A therapy glove for a weak left hand opens along the palm, so that a helper can lay the hand in. This piece closes the opening from the little finger's side. Datum: the middle knuckle; x toward the thumb, y toward the palm, z toward the fingertips.
- Sewn to the wrist band at z = -100, and to the cuff's back along a side seam at y = 12, which runs from x = -45 at the wrist to x = -57.5 at z = -74.
- Laps 20 mm over the thumb-side panel, which ends at x = -10. That panel's outer face lies at y = 39.5 - 0.3 (z + 100).
- Sewn over the side of the little finger's panel, from that panel's lower edge at z = -80 up to z = -55, where the side's outer face lies at x = -58.8 (at y = 12).
- The end of a thumb strap is sewn on at x = -3, z = -84.
- Worn on skin, opened daily; 3,000 a year.

The heel of the hand curves round its edge and also slopes toward the fingers, so a flat cut would pucker. I stretch 1.5 mm fabric over a heated last and trim it.

The last follows the side seam from the wrist up to z = -74, and runs on over the little finger's panel to z = -55. Its rounded edge spans 23 mm at the wrist and 17 mm at the top. The free edge is straight at x = 10, which gives the 20 mm lap.

The flap's outer face is 1.6 mm above the panel under it. Less its own 1.5 mm, that leaves 0.1 mm, so the flap lies flat on the panel.

CAD program (build123d, mm):

```python
"""Palm flap."""

from functools import cache
from build123d import *

CLOTH = 1.5
FINGER_R = 9.5
ALLOWANCE = 6
FLAP_Z = -55
CUFF_Z = -74
WRIST_Z = -100
ROOT_Z = CUFF_Z - ALLOWANCE  # lower edge of the little finger's panel, under the flap
WRIST_X, WRIST_R = (-45, 31), 24.5
WRIST_Y, SIDE_Y = WRIST_R - FINGER_R, 12  # the wrist's middle, and the side seams
LAP, LAP_X = CLOTH + 0.1, (10, -10)
PALM_SLOPE = 0.3
CUFF_ROWS = [(WRIST_Z, *WRIST_X, 23, 23), (ROOT_Z, -56.8, 52.3, 25, 36), (CUFF_Z, -57.5, 54, 25, 38), (FLAP_Z, -60, 54, 17, 40)]  # on the palm: z, left, right, and their corners


def palm_y(z, lift=LAP):
    """The outer face of the palm flap, or without its lift that of the cloth under it."""
    return WRIST_Y + WRIST_R + lift - PALM_SLOPE * (z - WRIST_Z)


@cache
def palm_last(inset, lift):
    """The palm side of the heel of the hand over the cloth, or by inset under it; lift raises it over the thumb-side panel."""
    with BuildPart() as part:
        for z, left, right, left_corner, right_corner in CUFF_ROWS:
            depth = palm_y(z, lift) - inset - SIDE_Y
            with BuildSketch(Plane.XY.offset(z)):
                with BuildLine():
                    a = EllipticalCenterArc((right - right_corner, SIDE_Y), right_corner - inset, depth, start_angle=0, arc_size=90)
                    b = EllipticalCenterArc((left + left_corner, SIDE_Y), left_corner - inset, depth, start_angle=90, arc_size=90)
                    Line(a @ 1, b @ 0)
                    Line(b @ 1, a @ 0)
                make_face()
        loft(ruled=True)
    return part.part


with BuildPart() as part:
    add(palm_last(0, LAP))
    add(palm_last(CLOTH, LAP), mode=Mode.SUBTRACT)
    split(bisect_by=Plane.YZ.offset(LAP_X[0]), keep=Keep.BOTTOM)

result = part.part
```
